We need the hinged rear part of a floor robot's round top; people open it to lift out the dust bin. Datum: robot centre at floor, y rearward, z up.

It continues a fixed panel of radius 137, top at z 76, 3 thick, whose edge is at y −60.2. The deck below is at z 71. Hinge cradles for 4 mm pins lie at y −68, z 70.5, centred on x ±74.5 and 21.4 long, each with a slot 14.6 wide in the deck from y −73 to −52. So the hinge is under the panel, and the lid must still open 95°. Two 6 × 2 magnets lie in the deck at (±32, 121), tops at z 70.8. The bin's top, within x ±60.2 and y −31.5 to 36, is at z 71.85 and must be kept from rising. The deck has a finger dish, 28 wide, from y 109 to 138.

Loads: 200 N from a foot when shut, 10 N at the far edge when open. Yearly need: 100,000.

The hinge axis lies 8 mm in front of the seam, so a plain hinge would jam against the panel. Two goosenecks with an inside radius of 9.8 swing round the panel's edge, whose upper corner is 9.5 from the axis. They are 14 wide and 5.2 thick: 10 N at 205 mm gives about 16 MPa in each, fine for ABS.

The lid is injection moulded with its hinge pins in one piece, 3 mm thick at the top. Ribs underneath end 0.3 above the deck, so under a foot the lid bends only that far before it is carried. Two more ribs stop 0.1 above the bin and hold it down.

Feet round the lid's magnets rest on the deck and keep the magnets 0.3 apart, so they pull without striking. A 26 mm notch in the rear edge, over the dish, takes the finger.

CAD program (CadQuery, mm):

```python
"""Lid."""

import math

import cadquery as cq

WALL = 3
MEDIUM = 2.4
RIB_DRAFT = 0.6
SIDES = (1, -1)  # left, right
TOP = 76
DISC_R, DISC_FLAT, DISC_FOOT = 137, 127, 71.3
NOTCH_Y, NOTCH_D = 134, 26  # finger notch in the lid
RIB = 1.6
DECK_TOP = 71
MOUTH_Y = -18
BIN_Z1 = 68
SQUEEZED = 1.45
BIN_LID_Z = BIN_Z1 + SQUEEZED
SEAM_Y = -60
HINGE_Y = -68
HINGE_Z = 70.5
HINGE_X = 74.5
NECK_R, NECK_T, NECK_HALF, HINGE_PIN = 9.8, 5.2, 7, 4  # gooseneck: inside radius, thickness, half its width, and its pins
LID_MAGNETS = (32, 121)  # keep the lid, and with it the bin, down


def both(*points):
    return [(side * x, y) for x, y in points for side in SIDES]


def bars(points, length, width, z0, z1):
    """Upright bars, length along x and width along y, centred on these points."""
    return cq.Workplane("XY", origin=(0, 0, z0)).pushPoints(points).rect(length, width).extrude(z1 - z0)


def flared(points, d, z0, z1, angle):
    """Round posts, d across at z0, that widen toward z1."""
    height = z1 - z0
    post = cq.Solid.makeCone(d / 2, d / 2 + height * math.tan(math.radians(angle)), height, cq.Vector(0, 0, z0))
    return cq.Workplane("XY").pushPoints(points).eachpoint(lambda loc: post.moved(loc))


def disc():
    return (
        cq.Workplane("XZ")
        .moveTo(0, TOP)
        .lineTo(DISC_FLAT, TOP)
        .tangentArcPoint((DISC_R - 2, TOP - 1), relative=False)
        .threePointArc((DISC_R - 0.65, TOP - 1.8), (DISC_R - 0.1, TOP - 3.2))
        .lineTo(DISC_R, DISC_FOOT)
        .lineTo(DISC_R - 2, DISC_FOOT)
        .lineTo(DISC_R - 2.6, TOP - WALL - 0.7)
        .lineTo(DISC_FLAT, TOP - WALL)
        .lineTo(0, TOP - WALL)
        .close()
        .revolve(360, (0, 0, 0), (0, 1, 0))
    )


def finger_notch():
    return flared([(0, NOTCH_Y)], NOTCH_D, DISC_FOOT, TOP, 2)


lid = disc()
back = SEAM_Y + 0.3
lid = lid.cut(bars([(0, (back - 150) / 2)], 300, back + 150, DISC_FOOT - 1, TOP + 1))

ribs = [
    (both((HINGE_X - 6 + RIB / 2, 23)), RIB, 154),
    (both((HINGE_X + 6 - RIB / 2, -51)), RIB, 6),
    (both((104, 9)), RIB, 114),
    (both((24, 77)), RIB, 62),
    ([(0, -48)], 224, RIB),
    ([(0, 46)], 224, RIB),
    ([(0, 84)], 180, RIB),
]
for points, length, width in ribs:
    lid = lid.union(bars(points, length, width, DECK_TOP + 0.3, TOP - WALL))
lid = lid.union(bars(both((40, MOUTH_Y + 8)), RIB, 30, BIN_LID_Z + MEDIUM + 0.1, TOP - WALL))  # hold the bin on its gasket

lid = lid.union(flared(both(LID_MAGNETS), 8.6, DECK_TOP, TOP - WALL + 0.1, RIB_DRAFT))  # feet
lid = lid.cut(cq.Workplane("XY", origin=(0, 0, DECK_TOP)).pushPoints(both(LID_MAGNETS)).circle(6.1 / 2).extrude(2.1))
lid = lid.cut(finger_notch())

# goosenecks, which swing round the panel's edge
outer = NECK_R + NECK_T
neck_top = TOP - 1
hook_r = 1.8
hook_y0, hook_y1 = HINGE_Y + 1.8 - NECK_T, HINGE_Y + 1.8
hook_z0, hook_z1 = HINGE_Z - outer, HINGE_Z + 1.8
neck = (
    cq.Workplane("YZ", origin=(HINGE_X - NECK_HALF, 0, 0))
    .moveTo(hook_y0 + hook_r, hook_z0)
    .lineTo(HINGE_Y, hook_z0)
    .tangentArcPoint((HINGE_Y + outer, HINGE_Z), relative=False)
    .lineTo(HINGE_Y + outer, neck_top)
    .lineTo(HINGE_Y + math.sqrt(NECK_R**2 - (neck_top - HINGE_Z) ** 2), neck_top)
    .threePointArc(
        (HINGE_Y + NECK_R, HINGE_Z),
        (hook_y1, HINGE_Z - math.sqrt(NECK_R**2 - (hook_y1 - HINGE_Y) ** 2)),
    )
    .lineTo(hook_y1, hook_z1 - hook_r)
    .tangentArcPoint((hook_y1 - hook_r, hook_z1), relative=False)
    .lineTo(hook_y0 + hook_r, hook_z1)
    .tangentArcPoint((hook_y0, hook_z1 - hook_r), relative=False)
    .lineTo(hook_y0, hook_z0 + hook_r)
    .tangentArcPoint((hook_y0 + hook_r, hook_z0), relative=False)
    .close()
    .extrude(2 * NECK_HALF)
)
lid = lid.union(neck).union(neck.mirror("YZ"))

half_chord = math.sqrt(NECK_R**2 - 4**2)
sweep = (
    cq.Workplane("YZ", origin=(-150, 0, 0))
    .moveTo(HINGE_Y + 4, HINGE_Z - half_chord)
    .threePointArc((HINGE_Y + NECK_R, HINGE_Z), (HINGE_Y + 4, HINGE_Z + half_chord))
    .close()
    .extrude(300)
)
lid = lid.cut(sweep)

pin = (
    cq.Workplane("YZ", origin=(HINGE_X - NECK_HALF - 3.4, HINGE_Y, HINGE_Z))
    .circle(HINGE_PIN / 2)
    .extrude(2 * (NECK_HALF + 3.4))
)
lid = lid.union(pin).union(pin.mirror("YZ"))

result = lid
```
